This is the front of a robot's head. It carries the face and can be taken off with it. Measure from the centre of the head's front plane; depths go backward.

Behind it follows a shell, 158 x 156 with R50 corners and a 2 mm wall, that starts at depth 10.3. M2 screws come through its sides at height 23, depth 14.5. The face is a panel, 139.4 x 137.4, back at depth 3, with screw bosses at (±27, ±60) that end at depth 9. A coloured rim, 146 x 144, surrounds it; the rim's 1.2 foot lies behind the panel and must be trapped there. The display behind the panel is 121 x 76, or 93 high over its screw ears, with its centre at height -4.5.

The head's chassis has a floor, 60 wide, top at height -73, that begins at depth 14. A hand on the front edge presses down with 50 N, and two M2 screws shouldn't carry that alone. 100 a year.

Ledge, lip, lugs and tongue point in different directions, so the frame is printed in PA12 powder and painted like the shell.

It is 10 deep and follows the shell's outline. A lip 3 long enters the shell with 0.3 play. Inside, a pocket 4.2 deep takes the rim, whose foot rests on a ledge 5.3 wide and 2 thick. Four lugs at depth 9.3 take screws from behind, so nothing shows in front. They stand 0.3 behind the panel's bosses, so that the screws pull the panel against the rim's foot. Lugs at depth 9 would meet the bosses just as the panel meets the foot, and a boss printed a little long would leave the rim loose. The opening inside the ledge, 136 x 134, leaves room for the display.

Two tabs with M2 inserts meet the side screws. For the hand's load a tongue, 30 wide and 5 thick, reaches 8 mm over the chassis' floor and rests on it, with a ramp at its tip so that it finds its way on. With 50 N near the tip, 7 mm from its thicker root, it bends at 50 x 7 / (30 x 5² / 6) = 2.8 MPa.

The part in build123d (millimetres):

```python
"""Head frame. The origin is the centre of the head's front plane; y points up and z forward, so depths are negative."""

import math
from build123d import *

SKIN = 2
FIT = 0.3  # play on each side of printed and laser-cut pieces
CLEAR = {2: 2.4, 2.5: 2.9, 3: 3.4}  # clearance holes
INSERT_D = {2: 3, 2.5: 3.5, 3: 4}
HEAD_W = 158
HEAD_H = 156
HEAD_R = 50
HEAD_FRONT = 55
FRONT_EDGE_R = 5.5
FRAME_D = 10
RIM_W = 146
LEDGE_W = 136
FACE_BACK = -3
RIM_FOOT = 1.2
TONGUE_W, TONGUE_T, TONGUE_TIP = 30, 5, 33  # the tip, like HEAD_FRONT and CHASSIS_FRONT, is measured forward from the head's swivel axis
FACE_SCREWS = [(x, y) for x in (-27, 27) for y in (-60, 60)]
FACE_BOSS_Z = -9
TEMPLE_Y, TEMPLE_Z, TEMPLE_TAB = 23, -14.5, (5, 9)  # the screw on each side of the head
CHASSIS_T = 3
CHASSIS_FRONT = 41
DOWN = (Align.CENTER, Align.CENTER, Align.MAX)


def level(z):
    return Plane.XY.offset(z)


def head_outline(width, z):
    with BuildSketch(level(z)) as outline:
        RectangleRounded(width, width + HEAD_H - HEAD_W, HEAD_R - (HEAD_W - width) / 2)
    return outline.sketch


TEMPLES = [Location((s * HEAD_W / 2, TEMPLE_Y, TEMPLE_Z), (0, s * 90, 0)) for s in (-1, 1)]
TEMPLE_INSERTS = [place * Pos(0, 0, -SKIN) for place in TEMPLES]

ledge, lip, root = FACE_BACK - RIM_FOOT, HEAD_W - 2 * (SKIN + FIT), HEAD_H / 2 - SKIN - FIT - 1
with BuildPart() as frame:
    extrude(head_outline(HEAD_W, -FRAME_D), FRAME_D)
    fillet(frame.edges().group_by(Axis.Z)[-1], FRONT_EDGE_R)
    chamfer(frame.edges().group_by(Axis.Z)[0], 0.3)
    extrude(head_outline(lip, -FRAME_D), -3)  # lip in the shell
    chamfer(frame.edges().group_by(Axis.Z)[0], 0.5)
    extrude(head_outline(lip - 3, ledge - 2), -FRAME_D, mode=Mode.SUBTRACT)
    extrude(head_outline(LEDGE_W, 0), -FRAME_D, mode=Mode.SUBTRACT)
    extrude(head_outline(RIM_W + 2 * FIT, 0), ledge, mode=Mode.SUBTRACT)
    with BuildSketch(level(FACE_BOSS_Z - FIT)):  # lugs for the face's screws, clear of the bosses so that the panel presses on the rim's foot
        for x, y in FACE_SCREWS:
            with Locations((x, math.copysign(root, y))):
                SlotCenterToCenter(2 * (root - abs(y)), 9, rotation=90)
        Rectangle(HEAD_W, 2 * root, mode=Mode.INTERSECT)
        with Locations(*FACE_SCREWS):
            Circle(CLEAR[2] / 2, mode=Mode.SUBTRACT)
    extrude(amount=-2)
    with Locations(*[(s * (HEAD_W / 2 - SKIN - TEMPLE_TAB[0] / 2), TEMPLE_Y, ledge - 2) for s in (-1, 1)]):  # the side screws' tabs
        Box(*TEMPLE_TAB, ledge - 2 - TEMPLE_Z + 5, align=DOWN)
    chamfer(frame.edges().group_by(Axis.Z)[0], 0.8)
    with BuildSketch(Plane.YZ):  # the tongue rests on the chassis' floor and takes the hand's load
        low, deck = FIT + SKIN - HEAD_H / 2, SKIN + CHASSIS_T - HEAD_H / 2
        nose, tip = CHASSIS_FRONT + 1 - HEAD_FRONT, TONGUE_TIP - HEAD_FRONT
        Polygon((low + 1, ledge - 2), (low + 1, nose), (deck, nose), (deck, tip + 2), (deck + 1, tip), (deck + TONGUE_T, tip),
                (deck + TONGUE_T, ledge - 2), align=None)
    extrude(amount=TONGUE_W / 2, both=True)
    with Locations(*TEMPLE_INSERTS):
        Cylinder(INSERT_D[2] / 2, TEMPLE_TAB[0], align=DOWN, mode=Mode.SUBTRACT)

result = frame.part
```
